Halfway along a toy vehicle's open gear train, a shaft joins an 8-tooth pinion to a 24-tooth gear. From the vehicle's middle, it turns dry in two ABS holes of 5.0 mm, each 6.2 mm long, centred at 12 mm left and right. The pinion's hub is centred at 20 mm left and the gear's at 20 mm right; both are 7.8 mm long, with cross bores for the brick system's axle, 4.8 mm across with 1.85 mm arms, and grip by friction. Tyres pass 24.6 mm from the middle on each side. It runs at up to 300 rpm and carries 21 mN m at a stall, with 5.5 N on the pinion's teeth, about 21 mm from the middle. A child pushes it in from either side. Yearly need: 30,000.

Acetal suits a shaft that runs unlubricated in ABS, and injection moulding gives the cross section directly, with the bar lying on its side.

The bar is 47.8 mm long. That fills both hubs to their outer faces at 23.9 mm and leaves 0.7 mm to each tyre.

The section follows the axle standard, so strength is only checked. The pinion overhangs its bearing by about 6 mm: 5.5 N × 6 mm = 33 N mm, over a section modulus of 7.3 mm³, gives 4.5 MPa. Twist at stall adds about 21 × 1.85 / 16.4 = 2.4 MPa. Both are small for acetal.

A 0.3 mm radius in the four inner corners takes the notch out of the section where the arms meet. Both ends are rounded by 0.8 mm, so that the shaft finds holes and cross bores from either side.

The model, in OpenSCAD:

```openscad
// Layshaft, standing on its right-hand end at z = 0; the vehicle's middle is at z = 23.9, and its left is up.

$fn = 96;

PITCH = 8;
PLAY = 0.2;  // between neighbouring bricks
AXLE_D = 4.8;
AXLE_ARM = 1.85;
AXLE_ROOT_R = 0.3;
AXLE_END_R = 0.8;
LAYSHAFT_STUDS = 6;
eps = 0.01;

function span(studs) = studs * PITCH - PLAY;

length = span(LAYSHAFT_STUDS);

module cross(d, arm, root) {
    offset(r = -root) offset(delta = root) {
        square([d, arm], center = true);
        square([arm, d], center = true);
    }
}

// Cylinder with both end edges rounded
module rounded_rod(d, h, r) {
    rotate_extrude()
        hull() {
            square([d / 2 - r, h]);
            for (z = [r, h - r])
                translate([d / 2 - r, z]) circle(r);
        }
}

intersection() {
    rounded_rod(AXLE_D, length, AXLE_END_R);
    translate([0, 0, -eps])
        linear_extrude(length + 2 * eps)
            cross(2 * AXLE_D, AXLE_ARM, AXLE_ROOT_R);
}
```
